We need a push button for the top of a toy quadcopter. It works a small switch well below the deck. Take heights from the floor and y from the rotors' middle, with the nose toward −y; everything lies on the centreline.

- The deck's surface is at z 26.8 where the button shows, arched lengthwise at R300 with the arch's top at y 10. The opening is centred at y −3.9, 7.2 mm across, narrowing to 6.5 at the back.
- The deck's underside offers a fixing pin, 1.6 mm in diameter, at y 6.5. It hangs from a seat at z 25.5 down to z 24.0.
- The switch plunger is at y −5.3, its top at z 20.5, and it travels 0.15 mm.

A finger presses it, and it must return by itself without rattling or resting on the switch. It carries the usual power mark. Quantity: 200,000 a year.

A separate cap would need a spring and a guide. One ABS moulding does both jobs: a 6 mm cap on a leaf that runs back under the deck to an eye, which is glued on the pin.

The leaf is 3.4 mm wide and 1 mm thick. Between eye and cap 5.4 mm of it is free to bend. A 2 mm stem reaches down to z 20.7, which leaves 0.2 mm over the plunger, so the switch is never preloaded. A full press is 0.2 + 0.15 = 0.35 mm at the stem. With ABS at 2,200 MPa the leaf adds only about 0.9 N to the switch's own force, at 14 MPa in its root.

The cap's top follows the deck's arch, and the power mark is sunk 0.2 mm into it. The mould parts under the leaf and needs no slide.

The model, in build123d:

```python
"""Power button."""

import math
from build123d import *

RIB_DRAFT = 0.5
RIDGE_CROWN, DECK_CROWN = (3, 27.6, 400), (10, 27.15, 300)  # y and z of the arch's top, its radius
BUTTON_Y = -3.9
BUTTON_R = 3.0
BUTTON_NECK = 3.4
LEAF_Z, LEAF_T, LEAF_PIN_Y, LEAF_PIN_D, LEAF_EYE_D = 25.5, 1, 6.5, 1.6, 4
SYMBOL_R, SYMBOL_LINE, SYMBOL_DEPTH = 2.1, 0.4, 0.2
SWITCH_Y, STEM_D, STEM_GAP = -5.3, 2, 0.2
SWITCH_HEIGHT = 2.5
PLAY = 0.1
BOARD_T, BOARD_Z = 0.8, 17.2
BOARD_TOP = BOARD_Z + BOARD_T


def tan(degrees):
    return math.tan(math.radians(degrees))


def both_sides(half):
    """The whole outline of a half plan."""
    return [*half, *[(-p[0], *p[1:]) for p in reversed(half) if p[0]]]


def profile(plane, points):
    return Face(Wire.make_polygon([plane.from_local_coords(p) for p in points]))


def boss(d, tip, root):
    """A round boss or core on the z axis, d across at its tip."""
    return Solid.make_cone(d / 2, d / 2 + abs(root - tip) * tan(RIB_DRAFT), abs(root - tip), Plane((0, 0, tip), z_dir=(0, 0, root - tip)))


def pin(d, z0, z1):
    return Solid.make_cylinder(d / 2, z1 - z0, Plane.XY.offset(z0))


def crowned(section, crown):
    """A section of x and height, swept along the arch of the back."""
    y, z, radius = crown
    axis = Axis((0, y, z - radius), (1, 0, 0))
    return Solid.revolve(profile(Plane.XZ.offset(-y), [(x, z + h) for x, h in section]).rotate(axis, -6), 18, axis)


def deck_height(y):
    top_y, top_z, radius = DECK_CROWN
    return top_z - (y - top_y) ** 2 / (2 * radius)


with BuildPart() as symbol:
    with BuildSketch(Plane((0, BUTTON_Y, deck_height(BUTTON_Y) - 1))):
        Circle(SYMBOL_R + SYMBOL_LINE / 2)
        Circle(SYMBOL_R - SYMBOL_LINE / 2, mode=Mode.SUBTRACT)
        Rectangle(SYMBOL_R, 4, align=(Align.CENTER, Align.MIN), mode=Mode.SUBTRACT)
        Rectangle(SYMBOL_LINE, SYMBOL_R + 0.5, align=(Align.CENTER, Align.MIN))
    extrude(amount=2)
    add(crowned(both_sides([(5, -3), (5, -SYMBOL_DEPTH)]), DECK_CROWN), mode=Mode.SUBTRACT)
with BuildPart() as button:
    with Locations((0, BUTTON_Y)):
        add(pin(2 * BUTTON_R, LEAF_Z - LEAF_T, RIDGE_CROWN[1]))
    add([crowned(both_sides([(5, 0), (5, 3)]), DECK_CROWN), symbol.part], mode=Mode.SUBTRACT)
    with BuildSketch(Plane.XY.offset(LEAF_Z)):
        with Locations((0, LEAF_PIN_Y)):
            Circle(LEAF_EYE_D / 2)
            Rectangle(BUTTON_NECK, LEAF_PIN_Y - BUTTON_Y, align=(Align.CENTER, Align.MAX))
            Circle((LEAF_PIN_D + 1.5 * PLAY) / 2, mode=Mode.SUBTRACT)
    extrude(amount=-LEAF_T)
    with Locations((0, SWITCH_Y)):
        add(boss(STEM_D, BOARD_TOP + SWITCH_HEIGHT + STEM_GAP, LEAF_Z))

result = button.part
```
